Inside a hobby gearmotor, one compound gear takes the drive from a 15-tooth pinion, reduces it 2 to 1, and passes it to a 27-tooth wheel at 1.5 to 1. Both mates turn on one axis, 11.25 mm from this gear's own. Teeth are module 0.5, 20°.

Measure z from the housing boss that this gear rests on, 6.5 mm across at its top and cut away on the mates' side from 1.2 mm off the axis. The pinion, 8.7 mm over its tips and shifted +0.2, spans z −1.85 to 2.7. The 27-tooth wheel, 14.4 mm over its tips and shifted −0.2, spans z 4.3 to 5.9. Another gear's face closes the space at z 6.3.

The gear turns freely on the output shaft's moulded acetal journal, 4.0 mm across at z 6.3 and narrowing half a degree a side toward the boss. It makes about 1,000 rpm relative to the journal and carries at most 24 N mm, which is the motor's 3 N mm at its current limit, geared up 8 to 1 without losses. The housing is greased. We need 16,000 a year.

The ratios and the shared centre distance fix the teeth: 30 on the wheel and 18 on the pinion. Acetal suits the teeth, and moulding gives both sets of teeth and the bore in one piece. On an acetal journal it wears and squeaks when dry, so the journal is greased before the gear goes on.

At 24 N mm the pinion's teeth carry 24 / 4.5 = 5.3 N over the 1.6 mm width of their mate, about 22 MPa. The wheel is 2 mm wide and lies wholly within the driving pinion's length.

The teeth are shifted opposite to their mates, and thinned by 0.07 mm for backlash. Their roots are rounded.

The bore follows the journal's taper, so its 0.15 mm of play is even from end to end. Under load the two mates push opposite ways at different heights, and the gear tips by about 1.5° until both ends of the bore bear. Even if the pinion's teeth then carry on only half their mate's width, 44 MPa stays below acetal's yield of about 65 MPa. The gear is 6.1 mm long in a space of 6.3, which leaves 0.2 mm of end play.

It rests on a raised ring 6.4 mm across. The moulding gate stands outside that ring and outside the boss, so its mark never rubs.

CAD program (FreeCAD, mm):

```python
"""Second gear. Turns freely on the output shaft's journal. Here z = 0 lies 1 mm above the housing boss."""

import FreeCAD as App
import Part
from FreeCAD import Vector
from math import acos, cos, degrees, pi, radians, sin, tan

DRAFT, LEAD_IN = 0.5, 0.3
LEAN = tan(radians(DRAFT))
MODULE, PRESSURE_ANGLE, BACKLASH, TOOTH_DEPTH, ROOT_ROUND = 0.5, 20, 0.07, 1.2, 0.12
SPUR_STAGES = (((15, 8.7), (30, 16), 0.2), ((18, 10.2), (27, 14.4), 0.2), ((9, 5.8), (36, 18.7), 0.45))
END_PLAY = 0.1
THRUST_D = 6.4
JOURNAL_D = 4
JOURNAL_PLAY = 0.15
SECOND_Z = (-0.9, -0.6, 1.4, 5.2)  # hub, wheel, wheel top, pinion top
OUTPUT_Z = (SECOND_Z[3] + END_PLAY, 5.6, 7.6, 7.75)  # hub, wheel, wheel top, collar
GATE_D, GATE_R = 1.2, 4.7  # pin gates stand on the webs, where nothing runs


def post(d, z0, z1, draft=DRAFT):
    """A round boss or core pin that is d across at z0 and narrows toward z1."""
    height = abs(z1 - z0)
    way = Vector(0, 0, 1 if z1 > z0 else -1)
    return Part.makeCone(d / 2, d / 2 - height * tan(radians(draft)), height, Vector(0, 0, z0), way)


def polar(r, angle):
    return Vector(r * cos(radians(angle)), r * sin(radians(angle)), 0)


def lead_in(d, z, way, size=LEAD_IN):
    """The chamfer at the mouth of a bore that starts at z and runs up (1) or down (-1)."""
    return Part.makeCone(d / 2 + size, d / 2 - size, 2 * size, Vector(0, 0, z), Vector(0, 0, way))


def spur_gear(teeth, tip_d, shift, depth=TOOTH_DEPTH):
    """Involute teeth with rounded roots; inside the base circle the flanks are radial."""
    pitch, alpha = MODULE * teeth / 2, radians(PRESSURE_ANGLE)
    base, tip, root = pitch * cos(alpha), tip_d / 2, tip_d / 2 - depth
    thick = MODULE * (pi / 2 + 2 * shift * tan(alpha)) - BACKLASH

    def half_angle(r):
        a = acos(min(base / r, 1))
        return degrees(thick / 2 / pitch + tan(alpha) - alpha - tan(a) + a)

    foot = root + ROOT_ROUND
    start = max(base, foot)
    flank = [(r, half_angle(r)) for r in (start, (start + tip) / 2, tip)]
    step, wide = 360 / teeth, flank[0][1]
    edges = []
    for k in range(teeth):
        mid = k * step
        rising = [polar(r, mid - a) for r, a in flank]
        falling = [polar(r, mid + a) for r, a in reversed(flank)]
        foot_end = polar(foot, mid + wide)
        if start > foot:
            edges.append(Part.LineSegment(polar(foot, mid - wide), rising[0]).toShape())
        edges.append(Part.Arc(*rising).toShape())
        edges.append(Part.LineSegment(rising[-1], falling[0]).toShape())
        edges.append(Part.Arc(*falling).toShape())
        if start > foot:
            edges.append(Part.LineSegment(falling[-1], foot_end).toShape())
        edges.append(Part.Arc(foot_end, polar(root, mid + step / 2), polar(foot, mid + step - wide)).toShape())
    return Part.Face(Part.Wire(edges))


def pinion_of(stage):
    pinion, _, shift = SPUR_STAGES[stage]
    return spur_gear(*pinion, shift)


def wheel_of(stage):
    _, wheel, shift = SPUR_STAGES[stage]
    return spur_gear(*wheel, -shift)


def compound_gear(stage, levels, hub_d):
    """The wheel of one stage under the pinion of the next, on a thrust ring."""
    hub, wheel, pinion, top = levels
    gear = wheel_of(stage).translated(Vector(0, 0, wheel)).extrude(Vector(0, 0, pinion - wheel))
    parts = [pinion_of(stage + 1).translated(Vector(0, 0, pinion)).extrude(Vector(0, 0, top - pinion))]
    for x, d in ((0, hub_d), (GATE_R, GATE_D)):
        parts.append(Part.makeCylinder(d / 2, wheel - hub, Vector(x, 0, hub)))
    return gear.multiFuse(parts).removeSplitter()


def journal_bore(z):
    """The running bore round the drafted journal at that level."""
    return JOURNAL_D - 2 * LEAN * (OUTPUT_Z[0] - z) + JOURNAL_PLAY


hub, top = SECOND_Z[0], SECOND_Z[3]
gear = compound_gear(0, SECOND_Z, THRUST_D)
gear = gear.cut(post(journal_bore(top), top, hub))
gear = gear.cut(lead_in(journal_bore(top), top, -1))

result = gear
Part.show(result)
```
